- Standing half of a robot's shoulder bracket. The arm's drive turns itself, and the arm, about this piece.
- Datum: shoulder axis, and the face towards the arm (z = 0). The arm turns 2 mm in front of it.
- Drive output: Ø45 pilot, 1.5 mm high; six M4 screws on a 36 mm circle, put in from the outer side, heads Ø7; a Ø3 dowel on that circle, 30° from a screw.
- Foot: its top lies 56 mm below the axis, 100 mm wide, from z = 0 to 15. M5 screws come up at x = ±11 and ±32, Ø4 dowels at ±21.5, all at z = 7.5.
- A 2 mm press-on cover hides the screws; its three Ø5 rubber sleeves, 5 mm long, sit 41 mm from the axis.
- A loose Ø3 pin passes 34 mm above the axis.
- Loads: 60 N m about the axis; 140 N along it, 460 mm above.
- Indoors, 300 a year.

The push along the axis is the hard case: 140 N × 0.516 m = 72 N m at the foot, where there are only 15 mm of depth. Four M5 screws in the middle of that depth take 72 / 0.0075 / 4 = 2.4 kN each, so I give them 10.5 mm of thread in solid metal.

I mill the piece from 6061 plate, 19 mm thick, and anodise it. A Ø72 pocket from the outer side leaves a 6 mm floor. With the 1.5 mm pilot recess, the output screws grip 4.5 mm. Bevels lead the 19 mm face down to the foot's 15 mm.

The cover lies in a recess 2 mm deep. A slot at its lower edge lets a blade under it, because it must come off to reach the drive's screws. The foot's screw and dowel holes are drilled from below in a jig.

The part in build123d (millimetres):

```python
"""Shoulder upright."""

import math
from dataclasses import dataclass
from build123d import *

SHOULDER_Z = 213
LINK_GAP = 2                                 # between two links that turn on each other
UPPER_Y = -50                                # outer face of the upper arm's plate
FIT = 0.04
LEAD = 0.3
SLIP = 0.03                                  # a dowel is tight in one piece, and its hole in the next is reamed so much over
DRAFT = 1.5
PITCH = {2: 0.4, 2.5: 0.45, 3: 0.5, 4: 0.7, 5: 0.8, 6: 1, 16: 1.5}
CLEARANCE = {2: 2.4, 2.5: 2.9, 3: 3.4, 4: 4.5, 5: 5.5, 6: 6.6}
COLUMN_TOP = 129
FOOT_Z = COLUMN_TOP + LINK_GAP
SHOULDER_R = 50
FOOT_HIGH = 26
FOOT_BACK = 67
FOOT_CORNER = 8.5
UPRIGHT_Y, UPRIGHT_T, UPRIGHT_BEVEL = UPPER_Y - LINK_GAP, 19, 4.5
UPRIGHT_DROP = SHOULDER_Z - FOOT_Z - FOOT_HIGH
FACE_KNEE, FACE_CHIN, FACE_CHIN_X = 30, 49, 34        # the flat face narrows between these depths under the shoulder axis
COVER_T = 2
COVER_RIM = 1
UPRIGHT_POCKET_R = 36
PRY_W = 6
PRY_UNDER = 3
PRY_DEPTH = 1.5
PEG_HOLE = (5, 5)
UPRIGHT_SCREW_X = (11, 32)
UPRIGHT_DOWEL_X = 21.5


@dataclass(frozen=True)
class Size:
    name: str
    case_d: float        # gear case and mounting flange
    motor_d: float       # motor housing and rear cover
    spigot_d: float      # pilot in the link
    bolt_r: float
    bolt: tuple          # thread, mounting length, tie length
    dowel: tuple
    flange_t: float
    bearing: tuple       # crossed roller: bore, outside, width
    seal: tuple          # shaft, outside
    out_r: float
    out_screw: tuple     # standard, thread, length
    recess_d: float
    carrier_r: float
    carrier_bolt: tuple
    drive_pin: float
    case_l: float
    gears: tuple         # module, pinion teeth, planet teeth, ring pins
    stator: tuple        # outside, bore, length of the stack
    torque: tuple        # of the motor, N m, rated and peak
    brake: tuple         # outside, disc, radius of its screws, N m
    lead_r: float        # the motor's leads pass outside the brake
    post_z: float        # where the board's posts stand, above the motor's rear wall
    pilot_r: float       # centres the reducer's ring of pins in the gear housing

    @property
    def bearing_back(self):
        return BEARING_Z + self.bearing[2]

    @property
    def case_z(self):
        return self.bearing_back + 1

    @property
    def rim_z(self):
        return self.case_z + CASE_PILOT_H

    @property
    def motor_z(self):
        return self.case_z + self.case_l

    @property
    def stack_z(self):
        return STACK_Z[1] - self.stator[2], STACK_Z[1]

    @property
    def shield_d(self):
        return self.motor_d

    @property
    def ratio(self):
        return round(1 + self.gears[2] / self.gears[1] * self.gears[3])


BRAKE_H = 10
LARGE = Size("Large", 76, 60, 60, 34, (3, 35, 25), (3, 30), 5.5, (30, 55, 10), (45, 52), 18, ("ISO4762", 4, 12), 26, 9.5, (3, 20), 4, 15,
             (0.6, 14, 35, 40), (55, 36, 11), (0.3, 0.75), (46, 34, 20, 0.6), 25, BRAKE_H, 31)
SEAT_T, PILOT_H, GRIP = 8, 1.5, 4.5          # link under a drive; output's pilot in the next link; link under the output screws
OUTPUT_Z = -(SEAT_T + LINK_GAP + PILOT_H)
BEARING_Z = -3
CASE_PILOT_H = 3
OUT_ANGLES = range(0, 360, 60)
OUT_DOWEL_ANGLE = 30
STACK_Z = (9.5, 17.5)
UP = (0, 0, 1)
DOWN = (0, 0, -1)


def polar(r, angle):
    return r * math.cos(math.radians(angle)), r * math.sin(math.radians(angle))


def ring(r, angles, z=0):
    return [(*polar(r, a), z) for a in angles]


def level(points, z):
    return [(x, y, z) for x, y in points]


def slope(height, angle=DRAFT):
    return height * math.tan(math.radians(angle))


def section(corners):
    """Half section for a revolve about z. A corner is (r, z), (r, z, chamfer) or (r, z, -radius)."""
    with BuildSketch(Plane.XZ) as half:
        with BuildLine():
            Polyline([c[:2] for c in corners], close=True)
        make_face()
        for r, z, size in (c for c in corners if len(c) == 3):
            corner = half.vertices().sort_by_distance((r, z, 0))[0]
            chamfer(corner, size) if size > 0 else fillet(corner, -size)
    return half.sketch


def at(sketch, z):
    return Plane.XY.offset(z) * sketch


def disc(r, x=0, y=0):
    with BuildSketch() as sketch:
        with Locations((x, y)):
            Circle(r)
    return sketch.sketch


@dataclass
class Holes:
    """Like holes, entered at the points and running along one direction."""
    name: str
    points: list
    along: tuple
    d: float
    depth: float
    kind: str = "drill"      # drill, tap or ream
    blind: bool = False
    seat: tuple = None       # counterbore: diameter, depth
    sink: float = 0          # diameter of a 90 degree countersink

    @property
    def core(self):
        return round(self.d - PITCH[self.d], 2) if self.kind == "tap" else round(self.d - 0.2, 1) if self.kind == "ream" else self.d

    @property
    def core_depth(self):
        return self.depth + self.blind * {"tap": 2 * PITCH.get(self.d, 0), "ream": 0.6, "drill": 0}[self.kind]

    @property
    def mouth(self):
        return self.sink or (self.d + 2 * LEAD if self.kind == "ream" else 0)

    def cutter(self):
        r, core = self.d / 2, self.core / 2
        if self.seat:
            corners = [(0, -1), (self.seat[0] / 2, -1), (self.seat[0] / 2, self.seat[1]), (r, self.seat[1])]
        elif self.mouth:
            corners = [(0, -0.1), (self.mouth / 2 + 0.1, -0.1), (r, self.mouth / 2 - r)]
        else:
            corners = [(0, -0.1), (r, -0.1)]
        corners += [(r, self.depth)]
        if self.core_depth > self.depth:
            corners += [(core, self.depth), (core, self.core_depth)]
        corners += [(0, self.core_depth + self.blind * slope(core, 31))]
        with BuildPart() as tool:
            revolve(section(corners), Axis.Z)
        return tool.part

    def places(self):
        return [Location(Plane(p, z_dir=self.along)) for p in self.points]


def drill(table):
    for holes in table:
        cutter = holes.cutter()
        with Locations(*holes.places()):
            add(cutter, mode=Mode.SUBTRACT)


def recess(r, z, depth, x=0):
    """A round seat with a lead-in, sunk from z; a negative depth goes down."""
    way = math.copysign(LEAD, depth)
    with BuildPart() as tool:
        revolve(section([(0, z), (r + LEAD, z), (r, z + way), (r, z + depth), (0, z + depth)]), Axis.Z)
    add(Pos(x, 0) * tool.part, mode=Mode.SUBTRACT)


def moved(frame, points):
    return [tuple((frame * Pos(*p)).position) for p in points]


OUTPUT = Location(Plane((0, 0, OUTPUT_Z + PILOT_H), (1, 0, 0), DOWN))
HEAD_Z = PILOT_H + GRIP


def output_holes(size, thick=HEAD_Z):
    """What a link has for the output flange that drives it."""
    floor = OUTPUT_Z
    return [Holes("output screws", moved(OUTPUT, ring(size.out_r, OUT_ANGLES, floor)), UP, CLEARANCE[size.out_screw[1]], thick - PILOT_H),
            Holes("output dowel", moved(OUTPUT, ring(size.out_r, [OUT_DOWEL_ANGLE], floor)), UP, size.dowel[0] + SLIP, thick - PILOT_H, "ream")]


def zero_hole(size, point, along, depth, blind=False):
    """Each axis has two of these, in line when it stands at zero. A loose pin goes through both while a new drive learns its encoder's offset"""
    return Holes("zero pin", [point], along, size.dowel[0], depth, "ream", blind)


def pry_slot(reach):
    """Its round end lies under a cover's edge, which is at reach along x"""
    with BuildSketch() as slot:
        with Locations((reach - PRY_UNDER, 0)):
            SlotOverall(3 * PRY_W, PRY_W, align=(Align.MIN, Align.CENTER))
    return slot.sketch


def d_outline(r, tail):
    with BuildSketch() as outline:
        Circle(r)
        Rectangle(tail, 2 * r, align=(Align.MIN, Align.CENTER))
        split(bisect_by=Plane.YZ.offset(tail), keep=Keep.BOTTOM)
    return outline.sketch


JOINT_Y = (UPRIGHT_Y - FOOT_BACK) / 2
FOOT_SCREWS = [(side * x, JOINT_Y) for x in UPRIGHT_SCREW_X for side in (1, -1)]
FOOT_DOWELS = [(side * UPRIGHT_DOWEL_X, JOINT_Y) for side in (1, -1)]
FACE_R, HEEL_T = SHOULDER_R - UPRIGHT_BEVEL, FOOT_BACK + UPRIGHT_Y
COVER_PEGS = [polar(41, a) for a in (90, 215, 325)]
UPRIGHT_HOLES = [
    *output_holes(LARGE),
    Holes("cover pegs", level(COVER_PEGS, UPRIGHT_T - COVER_T), DOWN, *PEG_HOLE, blind=True, sink=5.6),
    zero_hole(LARGE, (0, LARGE.bolt_r, 0), UP, HEAD_Z),
    Holes("foot screws", [(x, -UPRIGHT_DROP, UPRIGHT_Y - y) for x, y in FOOT_SCREWS], (0, 1, 0), 5, 10.5, "tap", True),
    Holes("foot dowels", [(x, -UPRIGHT_DROP, UPRIGHT_Y - y) for x, y in FOOT_DOWELS], (0, 1, 0), 4 + SLIP, 5.5, "ream", True)]


def upright_facets():
    """The bevels that lead the upright's face down to the foot, each by three of its corners."""
    knee, chin = (FACE_R, -FACE_KNEE, UPRIGHT_T), (FACE_CHIN_X, -FACE_CHIN, UPRIGHT_T)
    heel, edge = (SHOULDER_R - FOOT_CORNER, -UPRIGHT_DROP, HEEL_T), (SHOULDER_R, -UPRIGHT_DROP, HEEL_T - FOOT_CORNER)
    other = lambda p: (-p[0], p[1], p[2])
    right = [(knee, chin, heel), (knee, heel, edge)]
    return [Plane(a, z_dir=(Vector(b) - Vector(a)).cross(Vector(c) - Vector(a)))
            for a, b, c in (*right, *((other(a), other(c), other(b)) for a, b, c in right), (chin, other(chin), heel))]


def upright_outline():
    return Rot(0, 0, -90) * d_outline(SHOULDER_R, UPRIGHT_DROP)


def cover_outline(inset):
    with BuildSketch() as outline:
        with BuildLine():
            ThreePointArc((FACE_R, 0), (0, FACE_R), (-FACE_R, 0))
            Polyline((-FACE_R, 0), (-FACE_R, -FACE_KNEE), (-FACE_CHIN_X, -FACE_CHIN), (FACE_CHIN_X, -FACE_CHIN), (FACE_R, -FACE_KNEE), (FACE_R, 0))
        make_face()
        offset(amount=-inset)
        fillet(outline.vertices().filter_by(lambda v: v.Y < -1), 5.5)
    return outline.sketch


def upright_pry_slot():
    return Rot(0, 0, -90) * pry_slot(FACE_CHIN - COVER_RIM)


with BuildPart() as upright:
    extrude(upright_outline(), UPRIGHT_T)
    chamfer(upright.edges().group_by(Axis.Z)[-1].sort_by(Axis.Y)[1:], UPRIGHT_BEVEL)
    for facet in upright_facets():
        split(bisect_by=facet, keep=Keep.BOTTOM)
    extrude(at(cover_outline(COVER_RIM), UPRIGHT_T - COVER_T), COVER_T, mode=Mode.SUBTRACT)
    extrude(at(upright_pry_slot(), UPRIGHT_T), -COVER_T - PRY_DEPTH, mode=Mode.SUBTRACT)
    extrude(at(disc(UPRIGHT_POCKET_R), HEAD_Z), UPRIGHT_T, mode=Mode.SUBTRACT)
    recess((LARGE.seal[0] + FIT) / 2, 0, PILOT_H)
    drill(UPRIGHT_HOLES)

result = upright.part
```
